Please design the cover that closes the oval cylinder of a pneumatic gripper. Take the gripper's mounting face as z = 0, with z into the body and the front at −y.

The housing has a recess 43.2 wide in x, open front and back over 42 mm, with its floor at z 5.4. Nothing may stand above z 0. In the floor is an oval step, 41.4 x 33.4 with corners R13.7, 1.1 deep. It holds a gasket ring 0.9 wide and 1.5 high, which needs support from inside. One corner of the step bulges round a 2 mm air hole at x 18.2, y −12.3; that air must reach the middle of the piston.

The piston stops on you at z 6 with a shoulder 28 across, and its 23 mm hub reaches z 1.9. Four low-head M4 screws, heads 7 x 2.8, sit on 29 x 35. Two 4 mm switches slide past at x ±3, y −19.35. Pressure is 8 bar; we build 3,000 a year.

At 8 bar the gasket's outline, about 1,240 mm², puts 992 N on the cover, or 248 N a screw. That is little for M4, so the height of the hub and screw heads sets the shape.

I mill it from 7075-T6 plate in two set-ups and anodise it. It is 5.2 thick and lies 0.2 below the mounting face, so the adapter never bears on it. Screw pockets open to the edges and seat the heads at z 3.4, which leaves them 0.6 below the face.

A spigot 0.6 high supports the gasket from inside and forms the piston's stop. A round room, 24 across, clears the hub by 0.2 mm and leaves 1.5 mm of metal above it. A channel 2 wide and 2.2 deep brings air from the hole to this room. At the front, a relief 12 wide and 3.9 deep lets the switches pass.

The part in CadQuery (millimetres):

```python
"""Cylinder cover."""

from math import atan2, degrees, hypot, radians, sin, tan
import cadquery as cq

EDGE = 0.25  # broken edges
LEAD = 0.3  # lead-in of seats and holes
DEPTH = 42
RECESS_Z = 5.4
BORE = (39, 31, 12.5)  # length, width, radius
OPENING_RISER = (18.2, -12.3)
HUB_D = 23
HUB_Z = 1.9
STOP_Z = 6
COVER_LENGTH, COVER_TOP_Z = 42.4, 0.2
COVER_SCREW_X, COVER_SCREW_Y, COVER_SEAT_Z, COVER_NOTCH, COVER_HOLE_D = 14.5, 17.5, 3.4, 7.6, 4.3
COVER_RELIEF, COVER_RELIEF_DEPTH, COVER_RELIEF_R = 12, 3.9, 2.7  # a 4 mm switch passes wherever the cover sits on its screws
COVER_ROOM_D, COVER_ROOM_Z = HUB_D + 1, HUB_Z - 0.2
CHANNEL_W, CHANNEL_DEPTH, CHANNEL_ENDS = 2, 2.2, [(9, -6), (17.9, -12)]  # from the cover's room to the opening riser
GLAND_STEP = 1.2
GLAND_W = 1.35
SPIGOT_LEAD = 0.15
EAR_R, EAR_ANGLE = 2.5, 24  # an ear takes in the opening riser; gasket and cover fit one way only


def four(x, y):
    return [(x, -y), (x, y), (-x, y), (-x, -y)]


def grown(oval, by):
    length, width, radius = oval
    return length + 2 * by, width + 2 * by, radius + by


def cover_outline():
    """Corners (x, y, radius) of the cover, relieved over the switch slots."""
    x, y, side, back, corner = COVER_LENGTH / 2, DEPTH / 2, COVER_RELIEF / 2, COVER_RELIEF_DEPTH - DEPTH / 2, 0.4
    return [(x, y, corner), (-x, y, corner), (-x, -y, corner), (-side, -y, corner), (-side, back, COVER_RELIEF_R),
            (side, back, COVER_RELIEF_R), (side, -y, corner), (x, -y, corner)]


def gland_outline():
    """Corners (x, y, radius) of the gasket's step, with its ear between cover screw and recess wall."""
    length, width, radius = grown(BORE, GLAND_STEP)
    x, y, ear = length / 2, width / 2, OPENING_RISER[1] - EAR_R
    bend = x - radius + radius * tan(radians(EAR_ANGLE / 2))
    return [(x, y, radius), (-x, y, radius), (-x, -y, radius), (bend, -y, radius),
            (bend + (y + ear) / tan(radians(EAR_ANGLE)), ear, EAR_R), (x, ear, EAR_R)]


COVER_OUTLINE, GLAND_OUTLINE = cover_outline(), gland_outline()


def rounded(corners, z):
    """A closed outline through corners (x, y, radius), at height z."""
    outline = cq.Workplane("XY", origin=(0, 0, z))
    points = [cq.Vector(x, y, 0) for x, y, _ in corners]
    for i, (_, _, radius) in enumerate(corners):
        corner = points[i]
        back = (points[i - 1] - corner).normalized()
        ahead = (points[(i + 1) % len(points)] - corner).normalized()
        half = back.getAngle(ahead) / 2
        start = corner + back * (radius / tan(half))
        middle = corner + (back + ahead).normalized() * (radius / sin(half) - radius)
        end = corner + ahead * (radius / tan(half))
        outline = outline.lineTo(start.x, start.y) if i else outline.moveTo(start.x, start.y)
        outline = outline.threePointArc((middle.x, middle.y), (end.x, end.y))
    return outline.close()


screws, notch_length = four(COVER_SCREW_X, COVER_SCREW_Y), DEPTH - 2 * COVER_SCREW_Y + COVER_NOTCH
cover = rounded(COVER_OUTLINE, COVER_TOP_Z).extrude(RECESS_Z - COVER_TOP_Z).faces("<Z").chamfer(EDGE)

# The seam with the housing, at front and back
for side in (1, -1):
    seam = (
        cq.Workplane("YZ")
        .polyline([
            (side * (DEPTH / 2 + 1), RECESS_Z - EDGE - 1),
            (side * (DEPTH / 2 + 1), RECESS_Z + 1),
            (side * (DEPTH / 2 - EDGE - 1), RECESS_Z + 1),
        ])
        .close()
        .extrude(COVER_LENGTH, both=True)
    )
    cover = cover.cut(seam)

# Spigot inside the gasket
spigot = (
    rounded(GLAND_OUTLINE, RECESS_Z)
    .offset2D(-GLAND_W)
    .extrude(STOP_Z - RECESS_Z)
    .faces(">Z")
    .chamfer(SPIGOT_LEAD)
)
cover = cover.union(spigot)

# Open pockets for the screw heads
pockets = (
    cq.Workplane("XY")
    .pushPoints(four(COVER_SCREW_X, DEPTH / 2))
    .slot2D(notch_length, COVER_NOTCH, 90)
    .extrude(COVER_SEAT_Z)
)
cover = cover.cut(pockets)
notch_rim = (
    cq.Workplane("XY", origin=(0, 0, COVER_TOP_Z - EDGE))
    .slot2D(notch_length + 2 * EDGE, COVER_NOTCH + 2 * EDGE, 90)
    .extrude(2 * EDGE)
    .faces(">Z")
    .chamfer(EDGE)
)
for x, y in four(COVER_SCREW_X, DEPTH / 2):
    cover = cover.cut(notch_rim.translate((x, y, 0)))
cover = cover.cut(cq.Workplane("XY").pushPoints(screws).circle(COVER_HOLE_D / 2).extrude(RECESS_Z))

# Room for the piston's hub, and the air channel into it
room = (
    cq.Workplane("XZ")
    .polyline([
        (0, COVER_ROOM_Z),
        (COVER_ROOM_D / 2, COVER_ROOM_Z),
        (COVER_ROOM_D / 2, STOP_Z - LEAD),
        (COVER_ROOM_D / 2 + LEAD, STOP_Z),
        (0, STOP_Z),
    ])
    .close()
    .revolve(360, (0, 0, 0), (0, 1, 0))
)
cover = cover.cut(room)
(x1, y1), (x2, y2) = CHANNEL_ENDS
channel = (
    cq.Workplane("XY", origin=(0, 0, STOP_Z))
    .center((x1 + x2) / 2, (y1 + y2) / 2)
    .slot2D(hypot(x2 - x1, y2 - y1) + CHANNEL_W, CHANNEL_W, degrees(atan2(y2 - y1, x2 - x1)))
    .extrude(-CHANNEL_DEPTH)
)
cover = cover.cut(channel)

result = cover
```
